When a lifting AGV runs its bumper into something solid, the push arrives at a low steel rim round the front of its floor plate. Two upright braces, 120 mm each side of the centre line, have to take it back into the frame. Design one brace. Heights are above the floor, lengths ahead of the machine's middle.

- Floor plate: top face at 28.4 mm.
- Rim: inner face 508 mm ahead, top at 54 mm.
- Cross wall: front face 274 mm ahead, up to the plate above.
- Plate above: underside at 280 mm.
- A cable crosses over one brace 495 mm ahead, 215 mm high. Two cross over the other: 320 mm ahead, 275 mm high, and 340 mm ahead, 270 mm high. Both braces are the same part.
- Worst push: 3.2 kN on the rim, 40 mm high, shared by the two braces.
- Everything around it is weldable steel. 400 a year.

Each brace gets 1.6 kN, low down and straight back towards the cross wall. That suggests an L: a long low foot for the push, and an upright leg that ties floor, wall and upper plate together.

The foot runs 234 mm from wall to rim and is as high as the rim at its toe. There it has 25.6 x 4.76 mm of section, so the push makes only 13 MPa, and the weld to the floor plate keeps it from buckling. Towards the wall it rises to 90 mm and turns into the leg through a 30 mm radius, which avoids a sharp inner corner. The leg narrows to 25 mm at the top. The space above the foot and ahead of the leg stays open for the cables.

It is one flat laser-cut piece of 4.76 mm S355, welded on all four sides that it meets.

CAD program (build123d, mm):

```python
"""Nose web. Braces the front rim and the floor plate against the cross wall and the plate above.

Drawn lying flat: -x is the length ahead of the machine's middle, y the height above the floor, z the thickness.
"""

import math
from build123d import *

FLOOR_T = 3.42
WAIST_T = 4.76
WEB_T = 6.35
HALF_W, HALF_L, CORNER_R = 400, 523, 70
NOSE, SWEEP = 95, 8  # half width of each end's flat middle; angle of the facets beside it
FOOT_Z = 25
SHELF_Z = 230
BAND_Z = 280
SHELL = 4
DRAFT = 1  # on skirt and band
COVER_PLAY = 3
FLOOR_Z = FOOT_Z + FLOOR_T
REAR_Y = 268
FRONT_Y = -REAR_Y
RIM_TOP = 54
RIM_SCREW_Z = 40
CHEEK_HALF_W = 120
SWEEP_SLOPE, DRAFT_SLOPE = math.tan(math.radians(SWEEP)), math.tan(math.radians(DRAFT))


def outline(points):
    """A face through (x, y) corners; a third number rounds that corner."""
    with BuildSketch() as sketch:
        Polygon(*[p[:2] for p in points], align=None)
        for x, y, radius in (p for p in points if len(p) == 3):
            fillet(sketch.vertices().sort_by_distance((x, y, 0))[0], radius)
    face = sketch.sketch.face()
    return face if face.normal_at().Z > 0 else -face


def upright_row(z, mid_z, inset=0):
    """(z, half width, half length, corner radius) of a wall that has the body's full size at mid_z."""
    out = (mid_z - z) * DRAFT_SLOPE - inset
    return (z, HALF_W + out, HALF_L + out, CORNER_R + out)


def skirt_row(z, inset=0):
    return upright_row(z, (FOOT_Z + SHELF_Z) / 2, inset)


RIM_INSET = SHELL + COVER_PLAY
RIM_ROW = skirt_row(RIM_SCREW_Z)


def end_line(row, inset, end):
    """Round the near end from y = -end, that far inside the skin: the corners of flank, facet and flat middle."""
    _, half_w, half_l, _ = row
    x, y, nose = half_w - inset, inset - half_l, NOSE - inset * math.tan(math.radians(SWEEP / 2))
    right = [(nose, y), (x, y + (x - nose) * SWEEP_SLOPE), (x, -end)]
    return [(-u, v) for u, v in right[::-1]] + right


def web_toe(t):
    """How far from the middle a web of that thickness meets the rim."""
    nose, y = end_line(RIM_ROW, RIM_INSET + WAIST_T, 0)[3]
    return -y - (CHEEK_HALF_W + t - nose) * SWEEP_SLOPE


start, toe = FRONT_Y - WEB_T, -web_toe(WAIST_T)
with BuildPart() as part:
    extrude(outline([(start, FLOOR_Z), (toe, FLOOR_Z), (toe, RIM_TOP), (start - 60, 90, 30), (start - 25, BAND_Z), (start, BAND_Z)]), WAIST_T)

result = part.part
```
